- Carries the type name on each long side of a micro servo; two per servo, 400,000 a year.
- Surface: smooth ABS, flat for 19.6 mm along the case and 12.8 mm in height, measured up from the lower edge rounding.
- At one lower corner of each flat, an open screw recess takes away 1.5 mm of the length and 0.4 mm of the height.
- A seam crosses this flat 3.5 mm above its lower edge. Both walls lean back from the seam by 0.55°.
- The servo drops into a frame with 0.2 mm free on each side, and the label must not catch.
- Dry use, 0 to 40 °C, handled with bare fingers. Applied by hand as the last step.

With 0.2 mm free on each side, thickness decides first. A 0.1 mm self-adhesive PET film leaves half the gap. It also bends easily over the 1.1° ridge at the seam, where a stiff plate would lift at one edge.

The outline is 17.8 x 9.6 mm. On a flat of 19.6 x 12.8 mm that leaves 0.9 mm at each end and, above the screw recess, 2.8 mm in height, so a label placed by hand a little off still lies wholly on the flat.

The corners have a 1.2 mm radius, because a sharp corner is the first to peel when the servo is handled or pushed into its frame.

A steel-rule die suits 400,000 simple outlines a year and is cheap to replace if the format changes.

The part in OpenSCAD (millimetres):

```openscad
// Label.

$fn = 96;

LABEL_L = 17.8;
LABEL_H = 9.6;
LABEL_T = 0.1;
LABEL_R = 1.2;

module rectangle_rounded(l, h, r) {
    offset(r = r)
        square([l - 2 * r, h - 2 * r], center = true);
}

linear_extrude(height = LABEL_T)
    rectangle_rounded(LABEL_L, LABEL_H, LABEL_R);
```
